The rear shell of a 16 A site plug covers the terminals and carries the cable clamp. Measure from its front rim.
- Front half: skirt 60 mm across, 56 inside, 8.1 long. Lugs 3.6 left of top (7.9 wide) and 0.9 right of bottom (13.1), 62.8 across, 2.9 thick, front faces at 5. The shell locks 28° clockwise; they bear a 150 N pull.
- A sprung tooth on the left (seen from behind), 62.8 across, rises from the skirt 2.3 below the axis to a square face 3.8 above it and ends at 8.1. Its tongue is thinned inside by up to 0.9, so that the tooth can press in 1.5. It must lock and be reachable by screwdriver.
- Inside the skirt a lip, 52.8 across, ends at 8.1. Splashes must not pass.
- Terminal block: 47 across, to 23.2.
- Socket lid: pushes forward with 150 N on a face at 49.8, 35 above the axis.
- Cable seal: rim 29 across, squeezed from 3 to 2.4.
- Clamp collet: 30 across, 34 long, two 5.4 mm barbs (left and right, 32.2 across, rear faces at 62.5), eight 1.9 mm keyways.
- Clamp nut: thread 37.5 × 2, travel 9.5.
- −25 to +40 °C; 100,000 a year.

So many features on one shell call for injection moulding. Flame-retardant PA6 gives insulation and toughness.

The collar has unequal channels and windows for the lugs, so it fits one way only. A long slot with a notch locks the tooth and admits the screwdriver; a short slot holds the open position. All these openings stop outside a 5 mm deep inner ring, which stands between skirt and lip as a splash dam.

An open fin reaches 37.5 mm above the axis and puts its rear face at 49.8 mm. A 2.4 mm web round its opening stiffens it without a thick section.

The dome is 2.9 mm thick and the waist 2.4 mm. Behind them the neck holds a grooved seal seat, splines, two barb windows and the outside thread. A ring stops the nut.

The mould parts through the fin. The inside widens toward both ends for two cores, and slides form the bayonet windows.

The model, in build123d:

```python
"""Housing. Z runs back from the front rim; Y is up and -X is left, the latch's side."""

from math import asin, degrees, radians, sin
from build123d import *

DRAFT = 0.6
PLAY, FIT = 0.3, 0.2
NOSE_R = 35
SKIRT_R = 30
SKIRT_L = 8.1
LIP_R = 26.4
LIP_TIGHT = 0.02
TWIST = 28
LUG_R = 31.4
WINDOW_Z, WINDOW_L = 5, 3.3
WINDOWS = [(0, 23), (180, 28)]  # turn from the top, and width: unequal, so that the housing goes on one way only
LONG_SLOT, SHORT_SLOT, INDEX_ANGLE = (-30, 9), (22, 38), 30
TOOTH_R = 31.4
COLLAR_R, COLLAR_L, PAD_Z, PAD_H = 32.5, 9.3, 3.2, 0.3
COLLAR_BORE_R, COLLAR_DEPTH = SKIRT_R + FIT, WINDOW_Z + WINDOW_L
UPSTAND_R, UPSTAND_Z = LIP_R + 1, 3.3  # a dam between skirt and lip, and the tongue's stop
DOME_R, DOME_Z, DOME_ROUND, DOME_END = 29.3, 24.6, 9, (23.5, 27.8)
WALL, ROOM_END = 2.4, (22.3, 25.7)
WAIST_R, WAIST_Z, FLARE_R, FLARE_Z = 16.5, 43, 17.9, 50.7
RING_R, RING_Z, RING_END = 20, 52.3, 55.5
NECK_R, NECK_END, NECK_BORE_R = 17.5, 72, 15.3
THREAD_D, THREAD_PITCH, THREAD_Z, THREAD_TURNS = 37.5, 2, 61, 3
PLAIN_THREAD_Z = THREAD_Z + THREAD_TURNS * THREAD_PITCH - 1
CATCH_Z, CATCH_L, CATCH_W = 59.3, 3.3, 6
SHOULDER_R, SHOULDER_Z, SPIGOT_R, SPIGOT_H = 10.5, 47, 11.5, 1.5  # grooved seal seat
POINTER_Z, POINTER_L, POINTER_W = 12, 1.6, 2.2
DASH_Z, DASH_L, DASH_W = (12.6, 15.5), 2.2, 0.4
DRIVER_SIGN = [(17.2, 0), (33.7, 0), (33.7, 1), (32, 0.8), (30.5, 1.3), (30.5, 0.45), (18.3, 0.45)]
PUSH_SIGN = [(34.3, 0), (39.3, 0), (39.3, 0.7), (37, 0.7), (37, 3.1)]
TURN_HEAD = [(20.6, 3.4), (20.4, 5.3), (18.2, 3), (20.8, 1.2), (20.7, 2.3)]
TURN_NECK = [[(23.3, 0.9), (22.3, 2.5), TURN_HEAD[0]], [TURN_HEAD[-1], (21.5, 1.8), (22, 0.9)]]
TURN_TAIL = [[(19, -5.4), (22.2, -3.9), (23.6, -0.9)], [(22.2, -0.9), (21.2, -2.3), (18.8, -2.9)]]
FIN_TOP, FIN_BACK, FIN_W, FIN_T, EYE_TOP = 37.5, 49.8, 5, 1.7, 35
FIN_CURVE = [(22, 27.8), (40, 29.8), (45.5, FIN_TOP)]
EYE_CURVE = [(27, 24.3), (40, 27.4), (46.4, EYE_TOP)]
WEB_CURVE = [(34, 23.4), (40, 25.4), (46.7, 33)]
FIN_FLANK = (1, -0.23, 0.15)  # the flanks spread downward and to the rear
FIN_FOOT, SADDLE_H, WEB_W, WEB_ROUND = 12, 1, 2.4, 1
SEAL_R = 14.5
SEAL_T = 3
SEAL_SQUEEZE = 0.6
COLLET_Z = SHOULDER_Z + SEAL_T - SEAL_SQUEEZE
COLLET_STOP_Z = COLLET_Z - FIT  # a step in the neck limits the squeeze of the seal's rim
FINGERS = 8
SPLINE_W = 1.6
BARB_END = CATCH_Z + CATCH_L - COLLET_Z - 0.1
EDGE = 0.3
ON_BASE = (Align.CENTER, Align.CENTER, Align.MIN)
SIDE = Plane((0, 0, 0), x_dir=(0, 0, 1), z_dir=(-1, 0, 0))


def turned(*profile):
    with BuildPart() as body:
        with BuildSketch(Plane.XZ):
            Polygon(*profile, align=None)
        revolve(axis=Axis.Z)
    return body.part


def sector(r0, r1, z0, z1, angles):
    """Part of a ring, between two angles from the latch's side upward."""
    with BuildPart() as body:
        with BuildSketch(Plane.XZ.rotated((0, 0, 180 - angles[1]))):
            Polygon((r0, z0), (r1, z0), (r1, z1), (r0, z1), align=None)
        revolve(axis=Axis.Z, revolution_arc=angles[1] - angles[0])
    return body.part


def lug_ends(window_w):
    """How far a lug's ends lie from its window's middle; it crosses the window in one twist."""
    return window_w / 2, 0.05 + LUG_R * sin(radians(TWIST) - asin(window_w / 2 / LUG_R))


def housing_form():
    """Collar, dome, waist, stop ring and neck as one solid."""
    with BuildPart() as body:
        with BuildSketch(Plane.XZ) as profile:
            with BuildLine():
                dome = Polyline((0, 0), (COLLAR_R - 0.4, 0), (COLLAR_R, 0.4), (COLLAR_R, COLLAR_L), (DOME_R, COLLAR_L + 1.5),
                                (DOME_R - 0.2, DOME_Z), DOME_END)
                neck = Polyline((FLARE_R, FLARE_Z), (NECK_R, FLARE_Z + 0.1), (NECK_R, RING_Z - 0.2), (RING_R, RING_Z), (RING_R, RING_END),
                                (NECK_R, RING_END + 0.1), (NECK_R, NECK_END), (0, NECK_END), (0, 0))
                Spline(dome @ 1, (WAIST_R, WAIST_Z), tangents=[dome % 1, (0, 1)])
                TangentArc((WAIST_R, WAIST_Z), neck @ 0, tangent=(0, 1))
            make_face()
            fillet(profile.vertices().sort_by_distance((DOME_R, DOME_Z))[0], DOME_ROUND)
            fillet(profile.vertices().sort_by_distance((RING_R, RING_Z))[0], 0.5)
        revolve(axis=Axis.Z)
    return body.part


def fin():
    """The open fin that the socket's lid drops behind."""
    inner, foot = FIN_BACK - FIN_T, FIN_FOOT
    with BuildPart() as opening:
        with BuildSketch(SIDE) as eye:
            with BuildLine():
                arc = ThreePointArc(*EYE_CURVE)
                Polyline(arc @ 1, (inner, EYE_TOP), (inner, foot), (EYE_CURVE[0][0], foot), arc @ 0)
            make_face()
            fillet(eye.vertices().group_by(Axis.Y)[-1], 0.4)
        extrude(amount=RING_R, both=True, taper=-1)
        with Locations((0, SADDLE_H, 0)):
            add(housing_form(), mode=Mode.SUBTRACT)
    with BuildPart() as body:
        with BuildSketch(SIDE) as outline:
            with BuildLine():
                arc = ThreePointArc(*FIN_CURVE)
                Polyline(arc @ 1, (FIN_BACK, FIN_TOP), (FIN_BACK, foot), (FIN_CURVE[0][0], foot), arc @ 0)
            make_face()
            fillet(outline.vertices().group_by(Axis.Y)[-1], 0.9)
        extrude(amount=RING_R / 2, taper=1)
        split(bisect_by=Plane((-FIN_W / 2, FIN_TOP, inner), z_dir=FIN_FLANK))
        flank = body.faces().sort_by(SortBy.AREA)[-1]
        fillet(flank.edges(), 0.6)
        mirror(about=Plane.YZ)
        add(opening.part, mode=Mode.SUBTRACT)
        # Web round the eye: it stiffens the curved strut and ties it to the rear leg
        with BuildSketch(SIDE) as web:
            offset(eye.sketch_local, 0.5)
            with BuildLine():
                arc = ThreePointArc(*WEB_CURVE)
                Polyline(arc @ 1, (WEB_CURVE[-1][0], 0), (WEB_CURVE[0][0], 0), arc @ 0)
            make_face(mode=Mode.SUBTRACT)
            fillet([web.vertices().sort_by_distance(arc @ end)[0] for end in (0, 1)], WEB_ROUND)
        extrude(amount=WEB_W / 2, both=True, taper=5)
    return body.part


def signs():
    """Dashes, a screwdriver, and arrows for pushing and turning."""
    with BuildPart() as body:
        with BuildSketch(SIDE):
            Polygon(*DRIVER_SIGN, align=None)
            Polygon(*PUSH_SIGN, align=None)
            mirror(about=Plane.XZ)
            with Locations([(z, 0) for z in DASH_Z]):
                Rectangle(DASH_L, DASH_W)
            for (outer, inner), head in (TURN_NECK, TURN_HEAD[1:-1]), (TURN_TAIL, []):
                with BuildLine():
                    ThreePointArc(*outer)
                    Polyline(outer[-1], *head, inner[0])
                    ThreePointArc(*inner)
                    Line(inner[-1], outer[0])
                make_face()
        extrude(amount=COLLAR_R)
        with Locations((-PAD_H, 0, 0)):
            add(housing_form(), mode=Mode.INTERSECT)
    return body.part


def thread_turn():
    crest = THREAD_D / 2 - 0.05
    with BuildPart() as turn:
        with BuildLine():
            Helix(THREAD_PITCH, THREAD_PITCH, NECK_R)
        with BuildSketch(Plane.XZ):
            Polygon((NECK_R - 0.3, -0.75), (crest, -0.3), (crest, 0.3), (NECK_R - 0.3, 0.75), align=None)
        sweep(is_frenet=True)
    return turn.part


def housing_outside():
    with BuildPart() as body:
        add(housing_form())
        add(fin())
        fillet(body.edges(Select.NEW).sort_by(Axis.Y), 0.5)
        # Gland thread: it runs to the neck's end; the turns under the nut are drawn plain
        with Locations([(0, 0, THREAD_Z + k * THREAD_PITCH) for k in range(THREAD_TURNS)]):
            add(thread_turn())
        add(turned((0, PLAIN_THREAD_Z - 3), (THREAD_D / 2, PLAIN_THREAD_Z), (THREAD_D / 2, NECK_END - 0.8), (NECK_R + PLAY, NECK_END), (0, NECK_END)))
        # Pad round the latch slots, index rib and pointer
        add(sector(LUG_R, COLLAR_R + PAD_H, PAD_Z, COLLAR_L, (LONG_SLOT[0] + 0.5, SHORT_SLOT[1] - 0.6)))
        with Locations(Rot(0, 0, -INDEX_ANGLE) * Pos(-COLLAR_R - 0.1, 0, 1)):
            Cylinder(0.6, WINDOW_Z - 1, align=ON_BASE)
        with BuildSketch(Plane.YZ.rotated((0, 0, -INDEX_ANGLE)).offset(-DOME_R)):
            Polygon((0, POINTER_Z), (POINTER_W / 2, POINTER_Z + POINTER_L), (-POINTER_W / 2, POINTER_Z + POINTER_L), align=None)
        extrude(amount=PAD_H, both=True)
        add(signs())
        # Bayonet windows
        for turn, window_w in WINDOWS:
            with Locations(Rot(0, 0, turn) * Pos(0, COLLAR_R, WINDOW_Z)):
                Box(window_w, COLLAR_R / 2, WINDOW_L, align=ON_BASE, mode=Mode.SUBTRACT)
        # Latch slots for the closed and the shipping position, and the screwdriver's notch
        for slot in LONG_SLOT, SHORT_SLOT:
            low, high = (COLLAR_R * sin(radians(angle)) for angle in slot)
            with Locations((-COLLAR_R, (low + high) / 2, WINDOW_Z)):
                Box(COLLAR_R, high - low, WINDOW_L, align=ON_BASE, mode=Mode.SUBTRACT)
        with BuildSketch(Plane.YZ):
            Polygon((-1.8, WINDOW_Z), (-1.8, PAD_Z - 0.1), (1.8, WINDOW_Z), align=None)
        extrude(amount=-NOSE_R, mode=Mode.SUBTRACT)
        # These openings end short of the upstand
        Cylinder(SKIRT_R, COLLAR_DEPTH, align=ON_BASE)
        # Windows for the collet's barbs, outside the seal
        with Locations((0, 0, CATCH_Z)):
            Box(2 * RING_R, CATCH_W, CATCH_L, align=ON_BASE, mode=Mode.SUBTRACT)
    return body.part


def housing_room():
    with BuildPart() as body:
        # The wiring room and the neck's bore meet at the seal's shoulder
        with BuildSketch(Plane.XZ) as profile:
            with BuildLine():
                dome = Polyline((0, 0), (COLLAR_BORE_R + EDGE, 0), (COLLAR_BORE_R + 0.1, EDGE), (COLLAR_BORE_R, COLLAR_DEPTH),
                                (UPSTAND_R, COLLAR_DEPTH), (UPSTAND_R - 0.05, UPSTAND_Z), (LIP_R + FIT, UPSTAND_Z),
                                (LIP_R - LIP_TIGHT, SKIRT_L - EDGE), (LIP_R - 0.2, DOME_Z - 1.4), ROOM_END)
                neck = Polyline((WAIST_R - WALL, WAIST_Z), (WAIST_R - WALL - 0.1, SHOULDER_Z - 0.6 * WALL), (SHOULDER_R + 0.1, SHOULDER_Z - 1),
                                (SHOULDER_R, SHOULDER_Z + SPIGOT_H), (SPIGOT_R - 0.1, SHOULDER_Z + SPIGOT_H), (SPIGOT_R, SHOULDER_Z),
                                (SEAL_R, SHOULDER_Z), (SEAL_R + 0.05, COLLET_STOP_Z), (NECK_BORE_R, COLLET_STOP_Z),
                                (NECK_BORE_R + 0.2, NECK_END - 1), (NECK_BORE_R + 0.7, NECK_END), (0, NECK_END), (0, 0))
                Spline(dome @ 1, neck @ 0, tangents=[dome % 1, neck % 0])
            make_face()
            fillet(profile.vertices().sort_by_distance((LIP_R, DOME_Z))[0], DOME_ROUND - WALL)
        revolve(axis=Axis.Z)
        # Channels by which the lugs reach their windows
        for turn, window_w in WINDOWS:
            lead, tail = (90 + TWIST - degrees(asin(end / SKIRT_R)) for end in lug_ends(window_w))
            add(sector(SKIRT_R, LUG_R + FIT, 0, WINDOW_Z, (lead - 1, tail + 1)), rotation=(0, 0, turn))
        # Lead-in for the latch's tooth; elsewhere the rim is square and stops a lug
        with BuildSketch(Plane.XZ.rotated((0, 0, 180 - SHORT_SLOT[1]))):
            Polygon((SKIRT_R, 0), (TOOTH_R, 0), (SKIRT_R, 2), align=None)
        revolve(axis=Axis.Z, revolution_arc=SHORT_SLOT[1] - SHORT_SLOT[0])
        # Splines that keep the collet from turning
        with BuildSketch(Plane.XY.offset(COLLET_STOP_Z)):
            with PolarLocations(SEAL_R + 0.1, FINGERS, 180 / FINGERS):
                Rectangle(WALL, SPLINE_W, align=(Align.MIN, Align.CENTER))
        extrude(amount=BARB_END, taper=DRAFT, mode=Mode.SUBTRACT)
    return body.part


with BuildPart() as body:
    add(housing_outside())
    add(housing_room(), mode=Mode.SUBTRACT)

result = body.part
```
